The robot's shoulder is a ball with a glowing band round it; design the band. Zero is the outer face of the arm's 4 mm bracket, on the shoulder axis, outward positive. The ball's surface is a spheroid 136 mm across and 52 in half depth, centred at -9. The inner shell ends at -29 and the outer cap starts at +9.

Fix it through the bracket's three holes at radius 38, 120 degrees apart with one straight up, into the inner shell. The cap has three hooks, 10 mm wide, outer face at radius 53, in line with those holes, which must catch at about zero. An LED ring, 84 to 95 mm across, sticks on facing outward. Screw heads in the bracket reach radius 26 round the axis, light leads pass at radius 35, level with the axis and behind it, in a grommet whose 11 mm flange stands 1.5 mm off the bracket, and the arm, 44 wide, leaves downward with a tube and leads along its inner side. Eighty a year, the same for both shoulders, indoors.

The band has to spread light and also hold things, so it is one piece of opal resin: a 2.5 mm wall that follows the ball, with a 3 mm web inside that lies on the bracket. Printing suits it, because the wall curves inward on both sides of the ball's widest line and would lock in a simple mould.

The web does the mechanical work. Three 3.4 mm holes take screws through the bracket into the inner shell, and three slots, 5 x 10.6, let the cap's hooks pass and catch behind it. The LED ring fits between them: screw heads end at about radius 41, and the slots start at 48.

A 53 mm opening clears the screw heads round the axis, and two 11.5 mm holes, of which each shoulder uses the rear one, clear the grommet of the light leads. Below, the wall is cut away 48 mm wide as far as the bracket's outer face, so the arm can leave.

The model, in CadQuery:

```python
"""Shoulder light ring.

z runs outward along the shoulder axis from the robot's middle: the bracket's outer face, the brief's zero, is at z = 216. x is up.
"""

import math
import cadquery as cq

ARM_X = 214
PRINT_WALL = 2.5
BALL_R, BALL_X = 68, (177, 207, 259)  # z of its back, its equator and its crown
LIGHT_X = (187, 225)
BALL_SCREW_R = 38
BALL_HOOK_R = 53
BRACKET_T = 4
CLEAR = {3: 3.4, 4: 4.5, 5: 5.5, 6: 6.6, 8: 9}  # ISO 273 clearance holes


def ball(depth=0):
    back, middle, crown = BALL_X
    back += depth
    radius, height = BALL_R - depth, crown - middle - depth
    start = math.asin((back - middle) / height)
    return (
        cq.Workplane("XZ")
        .moveTo(0, back)
        .lineTo(radius * math.cos(start), back)
        .ellipseArc(radius, height, math.degrees(start), 90)
        .close()
        .revolve(360, (0, 0), (0, 1))
    )


ARM_IN, ARM_OUT, ARM_W, WEB_T, LIGHT_LEAD = ARM_X - BRACKET_T / 2, ARM_X + BRACKET_T / 2, 44, 3, 35

room = ball(PRINT_WALL).cut(
    cq.Workplane("XY", origin=(0, 0, ARM_OUT)).rect(160, 160).extrude(WEB_T)
)
band = (
    cq.Workplane("XY", origin=(0, 0, LIGHT_X[0] + 0.2))
    .rect(160, 160)
    .extrude(LIGHT_X[1] - LIGHT_X[0] - 0.2)
)
holes = (
    cq.Workplane("XY", origin=(0, 0, ARM_IN))
    .circle(53 / 2)
    .extrude(10)
    .pushPoints([(0, -LIGHT_LEAD), (0, LIGHT_LEAD)])
    .circle(11.5 / 2)
    .extrude(10)
    .polarArray(BALL_SCREW_R, 0, 360, 3)
    .circle(CLEAR[3] / 2)
    .extrude(10)
)
# bracket and leads
bracket = (
    cq.Workplane("XY", origin=(-60, 0, LIGHT_X[0]))
    .rect(40, ARM_W + 4)
    .extrude(ARM_OUT - LIGHT_X[0])
)
hooks = (
    cq.Workplane("XY", origin=(0, 0, ARM_OUT - 5))
    .polarArray(BALL_HOOK_R - 2.3, 0, 360, 3)
    .rect(5, 10.6)
    .extrude(10)
)

ring = ball().cut(room).intersect(band).cut(holes).cut(bracket).cut(hooks)

result = ring
```
